- Job: closes the top of a drone's hub and carries its electronics. Datum: hub centre, nose along +x.
- Eight arm saddles below, every 45°: M3 bolts at radii 104 and 164 mm, 14.5 mm either side of the arm; 5.9 mm spigots, 1.4 mm high, at 108 and 164 mm. Bolt heads 5.5 mm across and 3 mm high stand up from the saddles at radius 112 mm, same spacing.
- Power plugs below, out to radius 62 mm, must stay within reach.
- Above, M3 standoffs: battery tray (±80, ±53); regulator (36, 92), (36, 128), (−36, 128), (−52, 92); main socket (48, 78), (56, 78).
- Four dampers in 6 mm holes at (±33, −79) and (±33, −117).
- Receiver, 40 × 24 mm, taped on at (−134, 0). Two atomiser controllers, 24 mm along x and 18 mm along y, taped on at (−60, 63) and (60, −63). Compass stand on the 225° arm at radius 130 mm, two M3 15 mm apart.
- A hard landing pushes one arm's joint inward with 5 kN in the plate's plane.
- Outdoor use, 100 a year, as light as possible.

This plate works as a flat ring. The plugs need an open middle, so I cut an octagon 140 mm across its flats, with its corners over the plugs, which it clears by more than 10 mm. Outside it the plate runs to 137 mm between the arms and 170 mm at the lobes.

In 1.52 mm 6061-T6 the narrowest section is the outer bolt row. The lobe is about 39 mm wide there, less two bolt holes and a spigot hole, which leaves 41 mm². The 5 kN push makes that 123 MPa, well under yield. Buckling of so thin a sheet, and the ring's own bending, should be tested.

Slots of 40 × 20 mm lighten the plate over six arms. The other two arms stay solid, because the receiver and the compass stand sit there. Holes of 6.5 mm let the saddles' bolt heads stand in the plate, so it lies flat.

It is laser cut, then drilled where spigots, dampers and clinch fasteners fit, and anodised black.

CAD program (build123d, mm):

```python
"""Upper plate."""

import math
from build123d import *

ARMS = 8
PITCH = 360 / ARMS
M3_CLEAR = 3.4
CLINCH_HOLE = 4.2
LEAD_HOLE_AT = 138
BOLT_SPAN = 29
ROOT_CLAMPS, ARM_BOLTS_AT, HEAD_HOLE = (104, 164), 112, 6.5  # two bolts hold an arm down before the upper plate goes on, and their heads stand in it
YOKES = (((ROOT_CLAMPS[0] + ARM_BOLTS_AT) / 2, 15), (ROOT_CLAMPS[1], 8.5))  # middle and thickness
SPIGOT_HOLE = 6
PLATE_T = 1.52
DECK_TIP, DECK_WAIST = (170, 18.5), 137
LOBE_CORNER = 3
DECK_OPEN, DECK_OPEN_CORNER = 140, 8  # an octagon that bares the rotors' plugs
DECK_SLOT_ARMS, DECK_SLOT = (0, 1, 2, 3, 6, 7), (40, 20)  # lightens the plate over an arm
REG_AT = (-8, 110)
REG_HOLES = [(44, -18), (44, 18), (-28, 18), (-44, -18)]
TRAY_HOLES = (160, 106)
MAIN_AT = (56, 78)
MAIN_SCREWS = (-8, 0)
FC_AT = (0, -98)
FC_HOLES = (66, 38)
GPS_ARM = 5
GPS_AT = 130
PEDESTAL_SCREWS = 15


def polar(r, angle):
    return r * math.cos(math.radians(angle)), r * math.sin(math.radians(angle))


def corners(across_x, across_y, centre=(0, 0)):
    """The four places of a rectangular pattern."""
    return [(centre[0] + sx * across_x / 2, centre[1] + sy * across_y / 2) for sx in (-1, 1) for sy in (-1, 1)]


def turned(x, y, angle):
    return tuple(Vector(x, y).rotate(Axis.Z, angle))[:2]


def bay(k):
    """The angle of the bay that follows arm k."""
    return (k + 0.5) * PITCH


ROOT_HOLES = [turned(x, side * BOLT_SPAN / 2, k * PITCH) for k in range(ARMS) for x in ROOT_CLAMPS for side in (-1, 1)]
ARM_BOLTS = [turned(ARM_BOLTS_AT, side * BOLT_SPAN / 2, k * PITCH) for k in range(ARMS) for side in (-1, 1)]
SPIGOTS = [polar(x, k * PITCH) for k in range(ARMS) for x, _ in YOKES]
TRAY_SCREWS = corners(*TRAY_HOLES)
REG_SCREWS = [(REG_AT[0] + x, REG_AT[1] + y) for x, y in REG_HOLES]
PEDESTAL_HOLES = [turned(GPS_AT, side * PEDESTAL_SCREWS / 2, GPS_ARM * PITCH) for side in (-1, 1)]
MAIN_HOLES = [(MAIN_AT[0] + x, MAIN_AT[1]) for x in MAIN_SCREWS]
DECK_STANDOFFS = REG_SCREWS + TRAY_SCREWS + MAIN_HOLES
DECK_DRILLED = {CLINCH_HOLE: PEDESTAL_HOLES + DECK_STANDOFFS, SPIGOT_HOLE: SPIGOTS + corners(*FC_HOLES, FC_AT)}


def lobed_outline(tip, waist):
    """Eight square-ended lobes with hollow arcs between them."""
    with BuildSketch() as outline:
        with BuildLine():
            for k in range(ARMS):
                Line(turned(tip[0], -tip[1], k * PITCH), turned(*tip, k * PITCH))
                ThreePointArc(turned(*tip, k * PITCH), polar(waist, bay(k)), turned(tip[0], -tip[1], (k + 1) * PITCH))
        make_face()
        fillet(outline.vertices(), LOBE_CORNER)
    return outline.sketch


with BuildPart() as plate:
    with BuildSketch():
        add(lobed_outline(DECK_TIP, DECK_WAIST))
        with BuildSketch(mode=Mode.SUBTRACT) as opening:
            RegularPolygon(DECK_OPEN / 2, ARMS, major_radius=False, rotation=PITCH / 2)
            fillet(opening.vertices(), DECK_OPEN_CORNER)
        with Locations([Rot(0, 0, k * PITCH) * Pos(LEAD_HOLE_AT, 0) for k in DECK_SLOT_ARMS]):
            SlotOverall(*DECK_SLOT, mode=Mode.SUBTRACT)
        for d, places in (*DECK_DRILLED.items(), (M3_CLEAR, ROOT_HOLES), (HEAD_HOLE, ARM_BOLTS)):
            with Locations(places):
                Circle(d / 2, mode=Mode.SUBTRACT)
    extrude(amount=PLATE_T)

result = plate.part
```
